In a palletizing robot this rod carries the push and pull of a crank to the tail of the upper arm, through two parallel pins 945 mm apart. At each pin it holds a sealed spherical roller bearing 40 × 80 × 28 mm, centred in a fork slot 48 mm wide that is relieved to 70 mm radius, and beside each bearing a plastic guide ring 72 mm across and 5 mm long. The load reverses and peaks at 41 kN while the rod swings through 130° against crank and arm; at the closed end the lower pin comes within 69 mm of a stop buffer's face, which the rod must clear. The hall is dusty and hosed down, and 300 rods are needed a year.

A rod with a pin at each end sees almost pure tension and compression, so I give it an H section, sand-cast flat in ductile iron. It is 66 mm deep and 38 mm wide with a 12 mm web. At the web's 6.8 mm holes about 1,230 mm² remains, so 41 kN makes 33 MPa. Buckling sideways starts at about four times the load.

The shank flares into eyes 120 mm across. They leave 20 mm of iron round the bearing and 9 mm to the buffer. The eyes are 40 mm wide, 4 mm clear of the fork on each side.

Both bearing seats open to the same face, so one set-up bores them parallel. Each is 0.04 mm under the bearing's size, with a shoulder behind and a circlip groove in front. The guide ring's 72 mm seat is bored through that shoulder. The four web holes hold the casting on the machine, and later take cable ties.

The part in build123d (millimetres):

```python
"""Drive rod."""

import math
from collections import namedtuple
from functools import cache
from build123d import *

LOWER_ARM = 945
Y = Vector(0, 1, 0)
Z = Vector(0, 0, 1)
NEAR = Rot(90, 0, 0)  # a piece's z points to the robot's right side, -y
FAR = Rot(0, 0, 180) * NEAR
DRAFT = 1.5
STOCK = 3  # left on cast faces that are machined
BOSS_ROUND = 2 * STOCK  # a boss's cast edge, so that its machined face runs out on the round and leaves no square edge
GRIP = 0.04  # of a P7 seat on a bearing's outer ring
Seat = namedtuple("Seat", "at way d height free fit lead", defaults=(0, False, 0.8))
Hole = namedtuple("Hole", "at way d depth thread pitch reamed sunk", defaults=(0, 0, False, 0))
COARSE = {3: 0.5, 4: 0.7, 5: 0.8, 6: 1, 8: 1.25, 10: 1.5, 12: 1.75, 16: 2, 24: 3}
FIXTURE_HOLE = 6.8  # holds a piece on the machine, then takes cable ties or a plug


def holes_on(place, spots, d, depth, **more):
    """Holes into the XY plane of a place."""
    return [Hole((place * Pos(a, b)).position, -Plane(place).z_dir, d, depth, **more) for a, b in spots]


DRIVE_BEARING = (40, 80, 28)
DRIVE_ROD_HALF, DRIVE_ROD_R, DRIVE_ROD_DEPTH, ROD_WEB = 20, 60, 33, 12
DRIVE_GUIDE_D = 72


def eye_seats(at, way, bearing, boss_r, half, floor, grip=0):
    """A rod's eye: a face, and a bearing seat over a cast shoulder."""
    free = bearing[1] - 12
    return [Seat(Vector(at) + way * half, way, 2 * boss_r + 4, 5, free), Seat(Vector(at) + way * floor, way, bearing[1] - grip, half - floor, free, True)]


def guide_seats(seats, half, d):
    """Through the shoulder behind each bearing, into a cast relief."""
    return [Seat(face.at - face.way * (2 * half - 0.6), face.way, d, 2 * half - 0.6 - bore.height, bore.free, True, 0) for face, bore in zip(seats[::2], seats[1::2])]


def circlip_grooves(seats, bearing, d, width):
    return [Seat(Vector(s.at) + s.way * bearing[2], s.way, d, width, s.d) for s in seats if s.fit]


DRIVE_ROD_SEATS = [s for z in (0, LOWER_ARM) for s in eye_seats((0, 0, z), Y, DRIVE_BEARING, DRIVE_ROD_R, DRIVE_ROD_HALF, -DRIVE_BEARING[2] / 2, GRIP)]
DRIVE_ROD_GUIDES = guide_seats(DRIVE_ROD_SEATS, DRIVE_ROD_HALF, DRIVE_GUIDE_D)
DRIVE_ROD_GROOVES = circlip_grooves(DRIVE_ROD_SEATS, DRIVE_BEARING, 83.5, 2.65)
DRIVE_ROD_FIXTURE = holes_on(Pos(0, 10, 0) * FAR, [(0, 100), (0, 200), (0, LOWER_ARM - 200), (0, LOWER_ARM - 100)], FIXTURE_HOLE, 20)


def corners(points):
    """The circles that round a polygon's corners (a, b, radius), anticlockwise; a hollow corner gets a negative radius."""
    if sum(p[0] * q[1] - q[0] * p[1] for p, q in zip(points, points[1:] + points[:1])) < 0:
        points = points[::-1]
    wheels = []
    for before, (a, b, r), after in zip(points[-1:] + points[:-1], points, points[1:] + points[:1]):
        u, v = Vector(a - before[0], b - before[1]).normalized(), Vector(after[0] - a, after[1] - b).normalized()
        centre = Vector(a, b) + (v - u).normalized() * r / math.sqrt((1 + u.dot(v)) / 2)
        wheels.append((centre.X, centre.Y, math.copysign(r, u.cross(v).Z)))
    return wheels


def belt(wheels, inset=0.0):
    """The outline of a belt laid anticlockwise round circles (a, b, radius)."""
    rights = []
    for (a, b, r), (c, d, s) in zip(wheels, wheels[1:] + wheels[:1]):
        heading = math.atan2(d - b, c - a) - math.asin((s - r) / math.hypot(c - a, d - b))
        rights.append(Vector(math.sin(heading), -math.cos(heading)))
    edges = []
    for k, (a, b, r) in enumerate(wheels):
        c, d, s = wheels[(k + 1) % len(wheels)]
        on, off = (Vector(a, b) + rights[j] * (r - inset) for j in (k - 1, k))
        edges += [Edge.make_tangent_arc(on, Z.cross(rights[k - 1]), off), Edge.make_line(off, Vector(c, d) + rights[k] * (s - inset))]
    return Wire(edges)


def oblong(a0, a1, b0, b1, r):
    return corners([(a0, b0, r), (a1, b0, r), (a1, b1, r), (a0, b1, r)])


def slab(wheels, low, high, edge=0, mid=None, across=Y, draft=DRAFT):
    """A cast plate from low to high along y (outline in x, z) or along z (outline in x, y), drafted both ways from mid, its edges rounded."""
    mid = (low + high) / 2 if mid is None else mid
    level = lambda t: Plane.XZ.offset(-t) if across == Y else Plane.XY.offset(t)
    solid = Solid.make_loft([level(t) * belt(wheels, abs(t - mid) * math.tan(math.radians(draft))) for t in sorted({low, mid, high})], ruled=True)
    rims = [e for e in solid.edges() if any(t != mid and all(abs(p.dot(across) - t) < 1e-4 for p in (e @ 0, e @ 1)) for t in (low, high))]
    return solid.fillet(edge, rims) if edge else solid


def drum(a, b, r, low, high, edge=0, mid=None, across=Y, draft=DRAFT):
    """A round cast boss, placed and drafted like a slab."""
    mid = (low + high) / 2 if mid is None else mid
    side = [(r - abs(t - mid) * math.tan(math.radians(draft)), t) for t in sorted({low, mid, high})]
    half = Face(Wire.make_polygon([(0, low), *side, (0, high)]))
    if edge:
        half = half.fillet_2d(edge, [v for v in half.vertices() if v.X > 0 and abs(v.Y - mid) > 1e-6])
    solid = Solid.revolve(half, 360, Axis.Y)
    return solid.moved(Pos(a, 0, b) * Rot(0, 137, 0) if across == Y else Pos(a, b, 0) * Rot(0, 0, 137) * NEAR)


def tap_drill(hole):
    return round(hole.d - (hole.pitch or COARSE[hole.d]) + 0.01, 1) if hole.thread else hole.d


def machine(seats=(), holes=()):
    """Cuts seats and holes out of the part that is being built."""
    for seat in seats:
        r, lead = seat.d / 2, seat.lead * seat.fit
        mouth = [(r, seat.height - lead), (r + lead, seat.height)] if lead else [(r, seat.height)]
        half = Wire.make_polygon([(a, 0, b) for a, b in [(0, 0), (r, 0), *mouth, (0, seat.height)]])
        add(Plane(Vector(seat.at), z_dir=seat.way) * Solid.revolve(Face(half), 360, Axis.Z), mode=Mode.SUBTRACT)
    drills = []
    for hole in holes:
        r = tap_drill(hole) / 2
        mouth = [(hole.d / 2, -0.8), (hole.d / 2, hole.thread), (r, hole.thread)] if hole.thread else [(hole.sunk / 2, -0.8), (hole.sunk / 2, 0), (r, hole.sunk / 2 - r)] if hole.sunk else [(r, -0.8)]
        half = Wire.make_polygon([(a, 0, b) for a, b in [(0, -0.8), *mouth, (r, hole.depth), (0, hole.depth + 0.6 * r)]])
        drills.append(Plane(Vector(hole.at), z_dir=hole.way) * Solid.revolve(Face(half), 360, Axis.Z))
    if drills:
        add(drills, mode=Mode.SUBTRACT)


def ribbed_rod(shank, pocket, half, seats, eye_r, eye_half):
    """A rod of H section between two eyes; each eye has stock on the side that it is bored from."""
    with BuildPart() as rod:
        add(slab(shank, -half, half, 4, draft=3))
        for way in (1, -1):
            add(slab(pocket, *sorted((way * ROD_WEB / 2, way * (half + 2))), 3, way * (half + 2), draft=6), mode=Mode.SUBTRACT)
        for seat in seats[::2]:
            add(drum(0, seat.at.Z, eye_r, -eye_half - STOCK * (seat.way.Y < 0), eye_half + STOCK * (seat.way.Y > 0), BOSS_ROUND, 0))
    return rod.part


def waisted(length, eye, depth, flare):
    """A straight shank that flares into its eyes."""
    side = [(eye, 0, 6), (depth, flare, 200), (depth, length - flare, 200), (eye, length, 6)]
    return corners(side + [(-a, b, r) for a, b, r in side[::-1]])


def eye_cores(guides):
    return [core for seat in guides for core in (drum(0, seat.at.Z, seat.free / 2, -45, 45, 0, 0, draft=1), Solid.make_cone(seat.d / 2 + 1.5, seat.d / 2 + 1, 6, Plane(seat.at + seat.way * 0.6, z_dir=-seat.way)))]


@cache
def drive_rod_outside():
    pocket = oblong(10 - DRIVE_ROD_DEPTH, DRIVE_ROD_DEPTH - 10, 74, LOWER_ARM - 74, 14)
    return ribbed_rod(waisted(LOWER_ARM, DRIVE_ROD_R - 4, DRIVE_ROD_DEPTH, 85), pocket, DRIVE_ROD_HALF - 1, DRIVE_ROD_SEATS, DRIVE_ROD_R, DRIVE_ROD_HALF)


outside = drive_rod_outside()
cores = eye_cores(DRIVE_ROD_GUIDES)
seats = DRIVE_ROD_SEATS + DRIVE_ROD_GUIDES + DRIVE_ROD_GROOVES
holes = DRIVE_ROD_FIXTURE

with BuildPart() as casting:
    add(outside)
    for core in cores:
        add(core, mode=Mode.SUBTRACT)
    machine(seats, holes)

result = casting.part
```
